- A wrist harness, 10 mm thick, coils loosely round a turning spindle inside a robot's elbow. This fixed piece keeps it off the spindle's flange and screw heads.
- Datum: the spindle's axis; x toward the housing's side opening, y up, z backward from the coil's rear limit.
- Spindle: neck 62 mm across, turning ±190°. Screw heads on an 88 mm circle reach forward to z = 5.
- Housing: bore radius 76 mm; toward +x it is open from y = −84 to 63. The piece goes in through that opening, after the spindle.
- Mounting pads: facing +x at x = 86, M5 threads at z = 17, y = 48 and −62.
- Two harnesses must be tied to it, near (72, 48) and (70, −58).
- The coil rubs on it at every roll. Dry, closed room.
- 1,000 a year.

Only 5 mm lie between the coil and the turning screw heads. A 2 mm sheet at z = 0 to 2 leaves 3 mm of running clearance, so the guard is laser-cut DC01 with two feet bent back to the pads.

The spindle is already in place when the guard goes in, so it can't be a closed ring. A slot 68 mm wide, open on the side away from the pads, lets it slide over the 62 mm neck with 3 mm to spare on each side.

The feet are bent with a 2 mm inside radius and lie on the pads at x = 86. Sheet between them is cut away. Pairs of 5 mm square slots take a cable tie for each harness.

The coil slides over face and edges, so the tumbler rounds the edges, and a PTFE coat lowers friction and wear on the sleeve.

The part in build123d (millimetres):

```python
"""Coil guard."""

import math
from build123d import *

X, Y, Z = Vector(1, 0, 0), Vector(0, 1, 0), Vector(0, 0, 1)


def across(axis, level):
    """The plane square to that axis; it is drawn on in (y, z), (x, z) or (x, y)."""
    return {"X": Plane.YZ.offset(level), "Y": Plane.XZ.offset(-level), "Z": Plane.XY.offset(level)}[axis]


def rounded(*corners):
    """A polygon of corners (u, v) or (u, v, radius)."""
    points, turns = [Vector(*c[:2]) for c in corners], []
    for k, (p, c) in enumerate(zip(points, corners)):
        back, on = (points[k - 1] - p).normalized(), (points[(k + 1) % len(points)] - p).normalized()
        half = math.radians(back.get_angle(on)) / 2
        turns.append([p + back * c[2] / math.tan(half), p + (back + on).normalized() * c[2] * (1 / math.sin(half) - 1), p + on * c[2] / math.tan(half)] if len(c) > 2 else [p])
    edges = []
    for turn, following in zip(turns, turns[1:] + turns[:1]):
        edges += [Edge.make_three_point_arc(*turn)] if len(turn) > 1 else []
        edges.append(Edge.make_line(turn[-1], following[0]))
    face = Face(Wire(edges))
    return face if face.normal_at().Z > 0 else -face


def oblong(u0, u1, v0, v1, radius):
    return rounded((u0, v0, radius), (u1, v0, radius), (u1, v1, radius), (u0, v1, radius))


def on(at, up, right):
    """A frame at a point: z along up, x along right."""
    return Plane(at, x_dir=right, z_dir=up).location


CLEAR = {3: 3.4, 4: 4.5, 5: 5.5, 6: 6.6, 8: 9, 10: 11, 14: 15}  # ISO 273


def pierced(outline, *holes, windows=()):
    """A flat blank; holes are (diameter, spots)."""
    with BuildSketch() as blank:
        add(outline)
        for window in windows:
            add(window, mode=Mode.SUBTRACT)
        for d, spots in holes:
            with Locations(spots):
                Circle(d / 2, mode=Mode.SUBTRACT)
    return blank.face()


GUARD_T = 2
GUARD_SEAT = 86
GUARD_FOOT = 17
GUARD_FEET = (48, -62)
GUARD_BEND, GUARD_TIES = GUARD_SEAT - GUARD_T, {"barrel": (72, 48), "neck": (70, -58)}  # it is bent with a radius of one thickness


def tie_slot(u, v):
    return oblong(u - 2.5, u + 2.5, v - 2.5, v + 2.5, 1)


def quarter_bend(x, y, half):
    """Sheet that runs along x is folded up from there."""
    return Solid.revolve(across("X", x) * rounded((y - half, 0), (y + half, 0), (y + half, GUARD_T), (y - half, GUARD_T)), 90, Axis((x, 0, 2 * GUARD_T), -Y))


def guard_wall():
    slots = [tie_slot(u, v + side) for u, v in GUARD_TIES.values() for side in (-5, 5)]
    return pierced(rounded((GUARD_BEND, -71), (GUARD_BEND, 57), (60, 60, 30), (-40, 60, 12), (-68, 34, 5), (34, 34, 33), (34, -34, 33), (-70, -34, 5), (-22, -71, 30)),
                   windows=[*slots, oblong(GUARD_BEND - 6, 100, GUARD_FEET[1] + 9, GUARD_FEET[0] - 9, 3)])


def guard_foot(root, screw, v):
    return pierced(rounded((root, v - 9), (screw + 8, v - 9, 8), (screw + 8, v + 9, 8), (root, v + 9)), (CLEAR[5], [(screw, v)]))


with BuildPart() as guard:
    extrude(guard_wall(), GUARD_T, dir=Z)
    for v in GUARD_FEET:
        add(quarter_bend(GUARD_BEND, v, 9))
        extrude(on((GUARD_SEAT, 0, 0), -X, Z) * guard_foot(2 * GUARD_T, GUARD_FOOT, v), GUARD_T, dir=X)

result = guard.part
```
